On our spray drone a cross bar ties the rear legs together. I need one half of the joint between leg and bar; an opposite half closes it from the other side.

Put the datum where the two axes cross. The bar is a 20 mm tube running toward −x, and its end stands 17 mm from the datum. The leg is a 28 mm tube in the same plane, 7.4° off square, with its top leaning toward the bar. A 6 mm cross hole passes through the leg at the datum, square to the leg but 3° off square to the bar.

The joint must pass on 300 N along the bar, either way, and must not slide down the leg. It sees vibration, mud and crop chemicals. Two per aircraft make 4,000 a year.

Two half sleeves meeting at an odd angle would be awkward to machine but come straight from a mould. Glass-filled nylon is stiff enough for a clamp and needs no paint.

Both sleeves have a 3 mm wall. The leg's is 50 mm long and the bar's reaches 52 mm from the datum, so it holds 35 mm of bar. A 3 mm web joins them. The face stops 0.5 mm short of the middle plane; with the opposite half that leaves a 1 mm gap, so the screws squeeze the tubes and not each other.

Two 3.5 mm screws sit on either side of the bar, 27 mm along it from the datum. At a friction of 0.25 on two sides, holding 300 N takes 600 N of clamping, or 300 N a screw. An M4 bolt through the leg's cross hole keeps the clamp from sliding or turning. It stands square to both tubes, so the hole's 3° puts it 0.7 mm off the hole's middle at the leg's surface; the 6 mm hole leaves it 1 mm all round, and it passes. A flat pad carries its washer.

The model, in CadQuery:

```python
"""Bar clamp A. Half of the tee between a rear leg and the bar, which runs toward -x."""

from math import atan, degrees, hypot, radians, tan
import cadquery as cq

DRAFT = 1  # degrees, on mouldings and die castings
CLEAR_D = {2.2: 2.4, 2.9: 3.2, 3: 3.4, 3.5: 3.9, 4: 4.5, 5: 5.5, 6: 6.6}

LEG_D = 28
LEG_LEAN = 8
LEG_CORNERS = [(-375, 439), (-497, 180), (-524, 14), (-345, 14), (-226, 150), (36, 150), (166, 14), (352, 14), (201, 383)]
BAR_D = 20
SLEEVE_R = 17
SPLIT = 0.5

(y0, z0), (y1, z1) = LEG_CORNERS[7:9]
BAR_LEAN = degrees(atan((z1 - z0) * tan(radians(LEG_LEAN)) / hypot(y1 - y0, z1 - z0)))
TEE_SCREWS, TEE_LENGTH, CLAMP_BOSS = [(-27, 17.5), (-27, -17.5)], 52, 8.5


def leg_sleeve(radius, half):
    """A round along the leg; its ends have draft."""
    return (
        cq.Workplane("XY")
        .polyline([(0, -half - 0.6), (radius, -half), (radius, half), (0, half + 0.6)])
        .close()
        .revolve(360, (0, 0, 0), (0, 1, 0))
        .rotate((0, 0, 0), (0, 0, 1), BAR_LEAN)
    )


def tee_bores():
    bar = cq.Workplane("YZ").circle(BAR_D / 2).extrude(-(TEE_LENGTH + 1))
    return leg_sleeve(LEG_D / 2, 40).union(bar)


hole = CLEAR_D[3.5] + 0.1

bar_sleeve = (
    cq.Workplane("XY")
    .polyline([(0, 0), (0, BAR_D / 2 + 3), (-TEE_LENGTH, BAR_D / 2 + 3), (-TEE_LENGTH - 0.5, 0)])
    .close()
    .revolve(360, (0, 0, 0), (1, 0, 0))
)
upper_half = cq.Workplane("XY", origin=(0, 0, SPLIT)).rect(200, 200).extrude(50)

flange_outline = (
    cq.Sketch()
    .polygon([(-4, -22), (-4, 22), (-32, 23), (-44, 9), (-44, -9), (-32, -23), (-4, -22)])
    .vertices()
    .fillet(3)
)
flange = (
    cq.Workplane("XY", origin=(0, 0, SPLIT))
    .placeSketch(flange_outline)
    .extrude(3.5 - SPLIT, taper=DRAFT)
)
screw_bosses = (
    cq.Workplane("XY", origin=(0, 0, SPLIT))
    .pushPoints(TEE_SCREWS)
    .circle(7.6 / 2)
    .extrude(CLAMP_BOSS - SPLIT, taper=DRAFT)
)
top_boss = cq.Workplane("XY", origin=(0, 0, 12)).circle(10 / 2).extrude(SLEEVE_R + 0.5 - 12, taper=3)

top_hole = cq.Workplane("YX", origin=(0, 0, SLEEVE_R + 1)).circle(4.7 / 2).extrude(SLEEVE_R + 1, taper=0.6)
screw_holes = (
    cq.Workplane("XY")
    .pushPoints(TEE_SCREWS)
    .circle(hole / 2)
    .extrude(CLAMP_BOSS + 1, taper=0.5)
)

result = (
    leg_sleeve(SLEEVE_R, 25)
    .union(bar_sleeve)
    .intersect(upper_half)
    .union(flange)
    .union(screw_bosses)
    .union(top_boss)
    .cut(tee_bores())
    .cut(top_hole)
    .cut(screw_holes)
)
```
